The front of a 660 mm fan on a firefighting robot needs a frame that takes knocks before the plastic casing does, and braces the carrying handles.

Origin: fan axis at the casing's front face; y points back, z up.
- The casing's front face reaches a radius of 317 mm. A wire grille, 612 mm across, must come off forwards.
- Upper fixings: 28 mm handle tubes along x, at y = 92, z = 319. An M8 screw passes through each at x = ±220, along y; saddles give a flat seat at y = 75.
- Lower fixings: steel plates with outer faces at x = ±229, each with an M6 thread at y = 26, z = -260.
- The fan tilts; nothing may hang lower than z = -360.
- A knock of 500 N from the front, at the lowest point.
- It must unbolt for work on the fan. 40 a year.

A round tube that follows the casing protects it without blocking the air. I use 28 × 2 mm S235, the same outside diameter as the handles.

The arc's centre line has a radius of 341 mm and lies 18 mm ahead of the casing. Its inside radius is 327 mm, so the grille passes through; its lowest point is z = -355, just inside the limit.

The arc covers 234 degrees. It ends 27 degrees above the axis, where straight legs leave it as tangents and lean in to x = ±220. No extra bend is needed there. A 56 mm bend then turns each leg back to the handle. The ends are cut square at y = 75 to sit on the saddles, and their open bores take threaded plugs.

Between the lower fixings about 510 mm of tube is free. A 500 N knock gives about 64 N m, or 65 MPa. The arc is rolled and the ends are bent; tabs for the lower screws are welded on later.

The part in CadQuery (millimetres):

```python
"""Hoop, drawn where it stands on the robot: the casing's front face is at y = -622, and the fan's axis at z = 1210."""

import math
import cadquery as cq

TUBE_D, TUBE_WALL, TUBE_BEND = 28, 2, 56
FAN_Z, HOOP_Y, HOOP_R, HOOP_LEAN, HANDLE_Z = 1210, -640, 341, 27, 1529
HANDLE_Y = -530
HOOP_SLEEVE = (12, 1.5, TUBE_D + 3)


def polar(radius, angle):
    return radius * math.cos(math.radians(angle)), radius * math.sin(math.radians(angle))


def centre_line(corners, radii):
    """Straights and arcs through corner points in space."""
    corners = [cq.Vector(*p) for p in corners]
    edges, here = [], corners[0]
    for before, corner, after, radius in zip(corners, corners[1:], corners[2:], radii):
        a, b = (corner - before).normalized(), (after - corner).normalized()
        setback = radius * math.tan(a.getAngle(b) / 2)
        bend_start = corner - a * setback
        edges.append(cq.Edge.makeLine(here, bend_start))
        here = corner + b * setback
        edges.append(cq.Edge.makeTangentArc(bend_start, a, here))
    return edges + [cq.Edge.makeLine(here, corners[-1])]


def both_sides(points):
    return [(-x, y, z) for x, y, z in points] + points[::-1]


HOOP_START = polar(HOOP_R, HOOP_LEAN)
HOOP_TOP_X = HOOP_START[0] - (HANDLE_Z - FAN_Z - HOOP_START[1]) * math.tan(math.radians(HOOP_LEAN))
HOOP_END_Y = HANDLE_Y + TUBE_D / 2 - HOOP_SLEEVE[2]


def hoop_path():
    leg = [
        (HOOP_TOP_X, HOOP_END_Y, HANDLE_Z),
        (HOOP_TOP_X, HOOP_Y, HANDLE_Z),
        (HOOP_START[0], HOOP_Y, FAN_Z + HOOP_START[1]),
    ]
    corners = both_sides(leg)
    arc = cq.Edge.makeThreePointArc(
        cq.Vector(*corners[2]), cq.Vector(0, HOOP_Y, FAN_Z - HOOP_R), cq.Vector(*corners[3])
    )
    return [*centre_line(corners[:3], [TUBE_BEND]), arc, *centre_line(corners[3:], [TUBE_BEND])]


path = cq.Wire.assembleEdges(hoop_path())

result = (
    cq.Workplane("XZ", origin=(-HOOP_TOP_X, HOOP_END_Y, HANDLE_Z))
    .circle(TUBE_D / 2)
    .circle(TUBE_D / 2 - TUBE_WALL)
    .sweep(path)
)
```
